- Lower hinge of a folding post on a refrigerator door, and its stop when folded.
- Datum: the hinge axis, upright, and the post's lower end face.
- The axis stands 22.1 mm from a side wall of the door's liner. The wall is flat only from 11 mm above the datum face upward; steel plates can be put behind it for screws.
- The post's end has a bearing hole 5.25 mm wide at its mouth and 11.5 deep.
- A box 19 mm wide hangs 12.5 mm below the end face, its near side 8.5 mm from the axis. It must land on the bracket after turning 93° from square to the wall.
- Load: 18 N sideways from magnets, and the post's weight, about 4 N.
- Runs dry and cold for the product's life.
- 60,000 a year.

The post turns on this piece unlubricated, so I mould it in acetal, which slides well and stays tough when cold.

The wall isn't flat beside the hinge, so a 3 mm plate rises 55 mm along it and takes its two screws higher up, 18 mm apart. Their 3.8 mm holes leave room to adjust 2.9 mm screws.

From the plate's foot a 3 mm arm reaches to the axis. It carries an 8 mm high shoulder, on which the post stands, and a pin 5.05 mm in diameter and 10 mm long. At the pin's root, 18 N acting 5 mm up gives about 7 MPa.

The arm is 16 mm wide, so its side lies 8 mm from the axis. The hanging box meets that side at 93°, over the arm's full thickness, and no separate stop is needed. A 3 mm hole cores the shoulder to avoid sinks. One slide forms the screw holes.

The model, in FreeCAD:

```python
"""Lower bracket of the folding post, or mullion.

The origin is on the hinge axis at the arm's top, 8 mm below the post's end face; z points up.
end = -1 makes the plate reach toward +y, where the post folds.
"""

from math import cos, radians, tan
import FreeCAD as App
import Part
from FreeCAD import Vector

SIDES = (-1, 1)
REAR = -12
DYKES = {"Left door": (-268, -77), "Right door": (24, 268)}
DYKE_W = 20
DYKE_DRAFT = 3
MULLION_X = -46
MULLION_Y = 10
KNUCKLE = 8
HUB = 8
BRACKET_REACH = (MULLION_X - DYKES["Left door"][1] - DYKE_W / 2 + (MULLION_Y - REAR) * tan(radians(DYKE_DRAFT))) * cos(radians(DYKE_DRAFT))
SCREW_PITCH = 18
BRACKET_HOLE = 3.8
BRACKET_AT = (20, 36)
BRACKET_HOLES = [(BRACKET_AT[0], BRACKET_AT[1] + s * SCREW_PITCH / 2) for s in SIDES]

end = -1

ys = (end * KNUCKLE, -end * 27)
width, middle = abs(ys[1] - ys[0]), sum(ys) / 2

# Drafted screw plate, flat on the side that meets the dyke, the liner's side wall
draft = 55 * tan(radians(0.5))
plate = Part.makeWedge(
    0, 0, -width / 2, -width / 2 + draft, 0,
    3, 55, width / 2, width / 2 - draft, 3 - draft,
)
# The wedge narrows along its y axis, which is turned up to z
plate.Placement = App.Placement(
    Vector(-BRACKET_REACH, middle, -3), App.Rotation(Vector(1, 0, 0), 90)
)

# Arm with a round end
corners = [
    Vector(0, KNUCKLE, -3),
    Vector(-BRACKET_REACH, KNUCKLE, -3),
    Vector(-BRACKET_REACH, -KNUCKLE, -3),
    Vector(0, -KNUCKLE, -3),
]
knuckle = Part.Arc(corners[-1], Vector(KNUCKLE, 0, -3), corners[0]).toShape()
outline = Part.Wire(Part.makePolygon(corners).Edges + [knuckle])
arm = Part.Face(outline).extrude(Vector(0, 0, 3))

# Hub and pivot pin
hub = Part.makeCone(7.4 / 2, 7.4 / 2 - HUB * tan(radians(1)), HUB)
pin = Part.makeCone(5.05 / 2, 5.05 / 2 - 10 * tan(radians(0.55)), 10, Vector(0, 0, HUB))

# Drafted core under the hub, and the screw holes
core = Part.makeCone(3 / 2, 3 / 2 - 9 * tan(radians(1)), 9, Vector(0, 0, -3))
screws = [
    Part.makeCylinder(BRACKET_HOLE / 2, 4, Vector(-BRACKET_REACH, -end * y, z), Vector(1, 0, 0))
    for y, z in BRACKET_HOLES
]

result = plate.multiFuse([arm, hub, pin]).cut([core] + screws).removeSplitter()
Part.show(result)
```
